- Closes one port of a fibre adapter against dust until a cord is plugged in. Fingers pull it out, and it can be put back.
- Datum: the port's floor, on the port's axis.
- Port: 4.67 square at the floor, 4.71 at the mouth, 13.6 deep.
- A tube in the middle stands 3.1 up from the floor, 2.95 outside. Its open end leads to the optical sleeve and is what must be closed. Nothing may enter it.
- The next port's axis is 6.25 away and holds the same kind of closure.
- It must stay in during transport, in any position.
- Indoor use, -25 to +70 °C.
- 96 to a panel, 4,000 panels: 384,000 a year.

The tube is the one round, accurate thing in the port, so the plug grips that and not the square walls. Its blind bore is 3.05 mm, an easy fit over the tube. Three ribs reach in to a 2.75 mm circle, so each is squeezed by 0.1 mm. A cone at the mouth leads them on.

LDPE is soft enough to crush there without marking the tube, and it is cheap to mould in many cavities. The plug is cored from both ends to a 0.9 mm web half way, which keeps the walls below the head between about 0.7 and 1.05 mm and closes the bore. Outside it tapers by half a degree from 4.4 mm at the tip, and still clears the port's mouth.

The head is 5.9 mm across, which leaves 0.35 mm to its neighbour. Its underside stands 1.7 mm off the mouth, so a fingernail gets behind it.

The part in CadQuery (millimetres):

```python
"""Dust plug."""

from math import radians, tan
import cadquery as cq

DRAFT = 0.5
TUBE_D = 2.95
PLUG_L, PLUG_TIP_D, GRIP_D, GRIP_T, GRIP_BORE, GRIP_EDGE = 16.7, 4.4, 5.9, 1.4, 2.6, 0.4
PLUG_BORE, PLUG_SEAT, PLUG_WEB = TUBE_D + 0.1, 3, 0.9
RIBS, RIB_R, RIB_GRIP, RIB_LEAD = 3, 0.3, 0.2, 1  # crush ribs that grip the sleeve tube, drawn uncrushed
SLOPE = tan(radians(DRAFT))


def turned(*corners):
    """A solid turned about z, from the (diameter, z) corners of its half section."""
    return (
        cq.Workplane("XZ")
        .polyline([(d / 2, z) for d, z in corners])
        .close()
        .revolve(360, (0, 0, 0), (0, 1, 0))
    )


under, deep = PLUG_L - GRIP_T, (PLUG_L - PLUG_WEB) / 2
plug = turned(
    (PLUG_BORE, 0), (PLUG_TIP_D, 0), (PLUG_TIP_D + 2 * SLOPE * under, under), (GRIP_D, under),
    (GRIP_D, PLUG_L), (GRIP_BORE, PLUG_L), (GRIP_BORE - 2 * SLOPE * deep, PLUG_L - deep),
    (0, PLUG_L - deep), (0, deep), (PLUG_BORE - 2 * SLOPE * (deep - PLUG_SEAT), deep), (PLUG_BORE, PLUG_SEAT),
)
plug = plug.faces(">Z").edges().fillet(GRIP_EDGE)

ribs = (
    cq.Workplane("XY")
    .polarArray((TUBE_D - RIB_GRIP) / 2 + RIB_R, 0, 360, RIBS)
    .circle(RIB_R)
    .extrude(deep)
)
lead = cq.Solid.makeCone(PLUG_BORE / 2, TUBE_D / 2 - RIB_GRIP, RIB_LEAD)

result = plug.union(ribs).cut(cq.Workplane(obj=lead))
```
